In a small child's leg exoskeleton, each leg swings sideways on a fixed axle that stands out backward from the pelvis. The axle mounts in a 7.94 mm aluminium plate with a 23.5 mm bore and four M4 threads on a 31 mm circle. Measured backward from that plate's front face, two ball bearings fill 10.24 to 24.24 mm and a third fills 57.24 to 64.24 mm; all have a 20 mm bore and a 23.8 mm inner ring. A cap with an M10 thread, reaching 13.5 mm in, closes the rear end. In front of the plate, the next part's edge is 27 mm from the axis. The leg puts 51 N m of bending on the axle at the front bearing. It must be light, and 60 are needed a year.

The bending sets the section. A 20 mm journal with a 12 mm bore has a modulus of 684 mm³, so 51 N m gives 75 MPa. That is low for 7075-T6, and the bore saves weight where the material does little.

A 40 mm flange, 5 mm thick, lies on the plate's front face and stays inside the 27 mm radius. Four M4 clearance holes on the 31 mm circle take its screws. The 23.48 mm pilot fills the plate's bore and goes on to 10.24 mm, where it forms the shoulder for the first bearing. It stays under the 23.8 mm inner ring, so it cannot rub on the outer one. A 0.25 mm radius at the shoulder's root avoids a sharp notch at the most loaded section. The corner of a 6804 bearing's bore may be as small as 0.3 mm, so with a 0.4 mm radius the inner ring would ride on the radius and not seat on the shoulder. The radius is therefore turned to between 0.2 and 0.3 mm.

The 12 mm bore stops at 43.24 mm, which leaves a thicker wall for an M10 thread 16 mm deep. The journal ends level with the last bearing. All diameters are turned in two set-ups, and only the flange holes need the mill.

The part in CadQuery (millimetres):

```python
"""Roll axle."""

import cadquery as cq

PLATE = 4.76
LEAD = 0.4  # lead-in chamfers
SLIP = 0.02  # play of spigots and pilots, off the shaft
CLEARANCE = {2: 2.4, 2.5: 2.9, 3: 3.4, 4: 4.5, 5: 5.5}
BEARINGS = {686: (6, 8.2, 13, 5), 6804: (20, 23.8, 32, 7), 71803: (17, 19.9, 26, 5), 71901: (12, 15.8, 24, 6)}  # bore, inner ring, outside, width
BACK_Y = 68
SLIDE_Y = BACK_Y + PLATE
AXLE_FLANGE, AXLE_FLANGE_T, AXLE_PILOT, AXLE_PCD, AXLE_THREAD, AXLE_BORE, AXLE_ROOT = 40, 5, 23.5, 31, 16, 12, 0.25  # the root's radius clears the bearing's 0.3 corner
ARM_Y = 81.5
ARM_LIP = 1.5
SPACER_L = 33
AXLE_END = ARM_Y + ARM_LIP + 3 * BEARINGS[6804][3] + SPACER_L  # two bearings in front, one behind

AXLE_SHOULDER, AXLE_L = ARM_Y + ARM_LIP - SLIDE_Y, AXLE_END - SLIDE_Y
AXLE_HOLLOW = AXLE_L - AXLE_THREAD - 5

flange = cq.Workplane("XY").circle(AXLE_FLANGE / 2).extrude(-AXLE_FLANGE_T).faces("<Z").edges().chamfer(LEAD)
pilot = cq.Workplane("XY").circle((AXLE_PILOT - SLIP) / 2).extrude(AXLE_SHOULDER).faces(">Z").edges().chamfer(LEAD)
shaft = cq.Workplane("XY").circle(BEARINGS[6804][0] / 2).extrude(AXLE_L).faces(">Z").edges().chamfer(LEAD)

axle = flange.union(pilot).union(shaft)
axle = (
    axle.edges("%CIRCLE")
    .filter(lambda e: abs(e.Center().z - AXLE_SHOULDER) < 0.01)
    .edges(cq.selectors.RadiusNthSelector(0))
    .fillet(AXLE_ROOT)
)

axle = (
    axle.faces(">Z").workplane(origin=(0, 0, 0)).hole(8.5)
    .faces(">Z").workplane(origin=(0, 0, 0)).hole(10, AXLE_THREAD)
    .faces("<Z").workplane(origin=(0, 0, 0)).hole(AXLE_BORE, AXLE_FLANGE_T + AXLE_HOLLOW)
    .faces("<Z").workplane(origin=(0, 0, 0))
    .polarArray(AXLE_PCD / 2, 45, 360, 4)
    .hole(CLEARANCE[4], AXLE_FLANGE_T)
)

result = axle
```
